Splashes must not get past the joint between a servo motor's rear bracket and its encoder cover. Both are castings, 80 mm square, their corners cut back to about 26 mm from the centre lines. The cover's hollow is a 63.6 mm circle, widened at the top by a flat-ended bay 30.6 mm wide that reaches 34 mm above the centre. Four 6 mm collars on the cover hold the faces 1 mm apart; they sit at 21.5, 34.5 from the centre and at its three quarter turns. The joint runs warm, is opened for service now and then, and must look tidy from outside. 20,000 a year.

The gap is fixed at 1 mm by hard stops, so the seal only has to fill it. Closed-cell EPDM foam 1.5 mm thick is squeezed by a third: enough to follow a cast face, without bending the cover between its screws. A solid rubber sheet would need far more force for the same squeeze.

It is die-cut in one piece. The outside follows the castings, 0.5 mm inside the cover's edge and about 0.3 mm inside the bracket's, which its draft draws in, so the squeezed foam doesn't show as a bulge. The inside follows the cover's hollow.

Four 6 mm holes pass the collars and locate the gasket during assembly. At least 3 mm of foam lies between each hole and the hollow, so water that creeps down a screw still meets a seal. Away from the holes, the band is narrowest above the bay, at 5.5 mm. Between each hole and the outer edge only 1.2 mm is left, less than the foam's thickness, and this strip may tear when the waste is stripped. The seal doesn't rest on it, but a torn strip would look untidy: settle it with the die cutter before the tool is made.

The part in CadQuery (millimetres):

```python
"""Cover gasket."""

import math
import cadquery as cq

SQUARE = 80
SHOULDER_X, SHOULDER_R, RELIEF_X, RELIEF_R = 25.8, 4.5, 26.8, 5.5
GASKET_T = 1.5
COVER_COLLAR_D = 6
COVER_D = 68
COVER_WALL = 2.2
COVER_SCREW = (21.5, 34.5)
PAD_W, PAD_TOP, PAD_WALL = 35, 38.5, 4.5
INSET = 0.5


def polar(radius, degrees):
    return radius * math.cos(math.radians(degrees)), radius * math.sin(math.radians(degrees))


def turned(point, degrees):
    c, s = polar(1, degrees)
    return point[0] * c - point[1] * s, point[0] * s + point[1] * c


def from_axis(edge):
    """Distance of an upright edge from the Z axis."""
    return math.hypot(edge.Center().x, edge.Center().y)


COVER_SCREWS = [turned(COVER_SCREW, 90 * k) for k in range(4)]
GASKET_ID = COVER_D - 2 * COVER_WALL


def frame(thickness):
    """The frame's outline, with every edge moved inward by INSET."""
    tilt = math.atan2(RELIEF_X - SHOULDER_X, SQUARE / 2 - RELIEF_X)
    side = SQUARE / 2 - INSET
    shoulder = SHOULDER_X - INSET * (1 - math.sin(tilt)) / math.cos(tilt)
    relief = RELIEF_X - INSET / (math.cos(tilt) + math.sin(tilt))
    corners = [turned(c, 90 * k) for k in range(4) for c in ((side, shoulder), (relief, relief), (shoulder, side))]
    return (
        cq.Workplane("XY")
        .polyline(corners).close()
        .extrude(thickness)
        .edges("|Z").filter(lambda e: from_axis(e) > SQUARE / 2).fillet(SHOULDER_R - INSET)
        .edges("|Z").filter(lambda e: from_axis(e) < SQUARE / 2).fillet(RELIEF_R + INSET)
    )


def collars(screws, diameter, thickness):
    """Stops that pass through a gasket, so that its screws clamp solid material."""
    return cq.Workplane("XY").pushPoints(screws).circle(diameter / 2).extrude(thickness)


def keyhole(diameter, width, top, thickness):
    """The shape of the cover's hollow: a circle with a flat-topped bay."""
    bay = (
        cq.Workplane("XY")
        .center(0, top / 2)
        .rect(width, top)
        .extrude(thickness)
        .edges("|Z and >Y").fillet(2)
    )
    return (
        cq.Workplane("XY")
        .circle(diameter / 2)
        .extrude(thickness)
        .union(bay)
        .edges("|Z")
        .filter(lambda e: abs(from_axis(e) - diameter / 2) < 0.01 and e.Center().y > 1)
        .fillet(2)
    )


COVER_ROOM = (GASKET_ID, PAD_W - 2 * COVER_WALL, PAD_TOP - PAD_WALL)

result = (
    frame(GASKET_T)
    .cut(keyhole(*COVER_ROOM, GASKET_T))
    .cut(collars(COVER_SCREWS, COVER_COLLAR_D, GASKET_T))
)
```
